The push handle of a stair climber slides in a hollow mast, and its lower end needs a guide that also sets the end stops. The datum is the lower end of the handle's stem, pushed fully in.

- The mast is extruded aluminium, 98 x 35 mm inside with 4 mm corner radii.
- The stem is a flat oval aluminium tube, 90 x 25 mm with fully round ends.
- Lower stop: a 6 mm pin crosses the mast, its top 3 mm below the datum.
- Upper stop: two fixed legs, against the middle of the stem's flat sides, end 252 mm above the datum.
- Travel is 225 mm.
- The attendant's pull presses the guide sideways with about 600 N, and may jerk the handle against the upper stop with 300 N.
- It must slide without grease.
- 200 a year.

The shoe fills the space between stem and mast. PA12 slides on aluminium without grease, and at 200 a year powder printing avoids a mould.

Outside it measures 97.4 x 34.4 mm, which leaves 0.3 mm on each side. The walls come out at 3.6 mm at the stem's ends and 4.6 mm along its flats. It is 30 mm high, so 600 N spreads over the broad face at about 0.2 MPa.

A 3 mm floor closes the bottom. The stem stands on it, so the lower stop pushes through the floor and never loads the glue. The rim ends 27 mm up the stem, which gives exactly 225 mm before it meets the legs. There the glue does carry the pull, but over some 5,600 mm² a 300 N jerk is only 0.05 MPa.

CAD program (build123d, mm):

```python
"""Stem shoe."""

import math
from build123d import *

MAST_ROOM = (98, 35)
STEM = (90, 25)
PLUG_HIGH = 30
PLUG_FLOOR = 3
Z = Vector(0, 0, 1)


def polar(r, angle, centre=(0, 0)):
    return (centre[0] + r * math.cos(math.radians(angle)), centre[1] + r * math.sin(math.radians(angle)))


def heading(a, b):
    return math.degrees(math.atan2(b[1] - a[1], b[0] - a[0]))


def outline(points):
    """A face through corners (x, y) or (x, y, radius)."""
    corners = []
    for before, here, after in zip([points[-1], *points], points, [*points[1:], points[0]]):
        p = Vector(*here[:2])
        if len(here) == 2 or not here[2]:
            corners.append((p,))
            continue
        a, b = (Vector(*before[:2]) - p).normalized(), (Vector(*after[:2]) - p).normalized()
        half = math.acos(a.dot(b)) / 2
        reach = here[2] / math.tan(half)
        corners.append((p + a * reach, p + (a + b).normalized() * (here[2] / math.sin(half) - here[2]), p + b * reach))
    edges = []
    for corner, following in zip(corners, [*corners[1:], corners[0]]):
        if len(corner) == 3:
            edges.append(Edge.make_three_point_arc(*corner))
        if (following[0] - corner[-1]).length > 1e-6:
            edges.append(Edge.make_line(corner[-1], following[0]))
    return upward(Face(Wire(edges)))


def upward(face):
    return face if face.normal_at().Z > 0 else -face


def wraps(circles):
    """A band that runs anticlockwise round circles (centre, radius; negative if it passes inside): the angles of its outward normal where it meets and leaves each."""
    normals = [heading(a, b) - 90 + math.degrees(math.asin((ra - rb) / math.dist(a, b))) for (a, ra), (b, rb) in zip(circles, [*circles[1:], circles[0]])]
    return [(on, on + ((off - on) % 360 if r > 0 else -((on - off) % 360))) for (_, r), on, off in zip(circles, [normals[-1], *normals], normals)]


def band(circles):
    """The face inside such a band."""
    arcs = [[polar(r, a, c) for a in (on, (on + off) / 2, off)] for (c, r), (on, off) in zip(circles, wraps(circles))]
    edges = []
    for arc, following in zip(arcs, [*arcs[1:], arcs[0]]):
        edges += [Edge.make_three_point_arc(*arc), Edge.make_line(arc[2], following[0])]
    return upward(Face(Wire(edges)))


def upwards(face, z0, z1, mode=Mode.ADD):
    """Extrudes a plan outline (x, y), or a list of them, from z0 to z1."""
    return extrude([Pos(0, 0, z0) * f for f in (face if isinstance(face, list) else [face])], z1 - z0, dir=Z, mode=mode)


def panel(x0, x1, y0, y1, r=0):
    return outline([(x0, y0, r), (x1, y0, r), (x1, y1, r), (x0, y1, r)])


def centred(wide, deep, r=0):
    return panel(-wide / 2, wide / 2, -deep / 2, deep / 2, r)


def slot(a, b, wide):
    return band([(a, wide / 2), (b, wide / 2)])


def stem_section(more=0):
    end = (STEM[0] - STEM[1]) / 2
    return slot((-end, 0), (end, 0), STEM[1] + 2 * more)


with BuildPart() as part:
    upwards(centred(MAST_ROOM[0] - 0.6, MAST_ROOM[1] - 0.6, 4), -PLUG_FLOOR, PLUG_HIGH - PLUG_FLOOR)
    upwards(stem_section(0.1), 0, PLUG_HIGH, Mode.SUBTRACT)

result = part.part
```
